- Sits between a robot's forearm and its wrist housing, and carries the two motors that drive the wrist.
- Both neighbours have flanges of about 144 x 110 mm, centred 76 mm above the forearm's axis (y = 0, z = 0). They are 12 mm apart.
- Four M6 screws pass through at y ±52, z 32 and 118. Two 6 mm pins locate it at (−24, 30) and (30, 30).
- Gear shafts in the housing are at (21, 99) and (−21, 102). Their screw heads come 0.2 mm past the housing's face.
- Each motor's pinion, 26 mm across, must mesh at 30 mm from its shaft.
- Motors: 60 mm square, pilot 50 x 3 mm, four M5 screws on a 70 mm circle, sealed by a 2 mm O-ring.
- Grease on the wrist side must stay there.
- 40 a year.

Two 60 mm motors need more than 60 mm between centres, so I put them at y = ±31, which leaves 2 mm between them. The 30 mm gear distance then fixes their heights: √(30² − 10²) = 28.3 mm below the shafts, at z = 70.7 and 73.7.

The plate thus sets both meshes. It is milled from 12 mm 6061-T6, with the pilot seats bored to H7 and the pin holes reamed. Its outline is 144 x 110 like the neighbouring flanges, with corners rounded to 20.

Each pilot seat is 4.5 mm deep for a 3 mm pilot. The remaining 1.5 mm squeezes the 2 mm O-ring and keeps the grease in. A 30 mm passage clears the pinion by 2 mm all round. Two pockets on the housing side, 12 across and 2 deep, make room for the screw heads. The M5 threads go right through, so the motors screw directly to the plate. Two of them, at (6.3, 95.5) and (−6.3, 98.5), open in front of the gears, where the O-rings can't hold the grease. So the motor screws go in with a sealing thread lock, and the joint to the housing gets flange sealant.

The milled seats and passages alone can't fix the plate, locate it or hold its motors, so it has fourteen more holes. Four 6.6 mm through holes pass the M6 screws and two 6 mm H7 through holes take the pins, at the places in the brief. Eight M5 through threads hold the motors, four round each motor's axis at ±24.75 mm in y and z.

CAD program (CadQuery, mm):

```python
"""Wrist motor plate.

x and y here are the brief's y and z, from the forearm's axis; z = 0 is the face toward forearm and motors, z = 12 the one toward the housing.
"""

import math
import cadquery as cq

LEAD_IN = 0.5
O_RING_ROOM = 1.5
SERVO_PILOT = 50
SERVO_CIRCLE = 70
PILOT_HEIGHT = 3
PILOT_DEPTH = PILOT_HEIGHT + O_RING_ROOM
CENTRE_DISTANCE = 1 * (24 + 36) / 2  # module and teeth of wrist pinion and wheel
FOREARM_END = 680
PLATE_END = 692
WRIST_FLANGE = (144, 110, 20)
WRIST_FLANGE_Z = 76
SHAFTS = dict(J5=(21, 99), J6=(-21, 102))  # y and z of the hypoid pinions
WRIST_MOTOR_Y = 31
WRIST_MOTORS = {
    k: (math.copysign(WRIST_MOTOR_Y, y), z - math.sqrt(CENTRE_DISTANCE ** 2 - (WRIST_MOTOR_Y - abs(y)) ** 2))
    for k, (y, z) in SHAFTS.items()
}
WRIST_SCREWS = [(y, z) for y in (-52, 52) for z in (32, 118)]
WRIST_DOWELS = [(-24, 30), (30, 30)]
PLATE_THICKNESS = PLATE_END - FOREARM_END
MOTOR_SCREW = SERVO_CIRCLE / 2 * math.sqrt(0.5)  # from the motor's axis, in y and in z
MOTOR_SCREWS = [
    (y + i * MOTOR_SCREW, z + j * MOTOR_SCREW)
    for y, z in WRIST_MOTORS.values() for i in (-1, 1) for j in (-1, 1)
]

width, height, radius = WRIST_FLANGE
plate = (
    cq.Workplane("XY")
    .box(width, height, PLATE_THICKNESS, centered=(True, True, False))
    .edges("|Z").fillet(radius)
    .translate((0, WRIST_FLANGE_Z, 0))
)

# motor pilot H7
plate = (
    plate.pushPoints(list(WRIST_MOTORS.values())).circle(SERVO_PILOT / 2).cutBlind(PILOT_DEPTH)
    .faces("<Z").edges(cq.selectors.RadiusNthSelector(-1)).chamfer(LEAD_IN)
)

result = (
    plate.faces(">Z").workplane(origin=(0, 0, 0))
    .pushPoints(list(WRIST_MOTORS.values())).hole(30)  # pinion passage
    .pushPoints(list(SHAFTS.values())).hole(12, 2)  # room for the shaft screw
    .pushPoints(WRIST_SCREWS).hole(6.6)  # clearance for M6
    .pushPoints(WRIST_DOWELS).hole(6)  # H7
    # M5 threads for the motors, drawn at their outside diameter
    .pushPoints(MOTOR_SCREWS).hole(5)
)
```
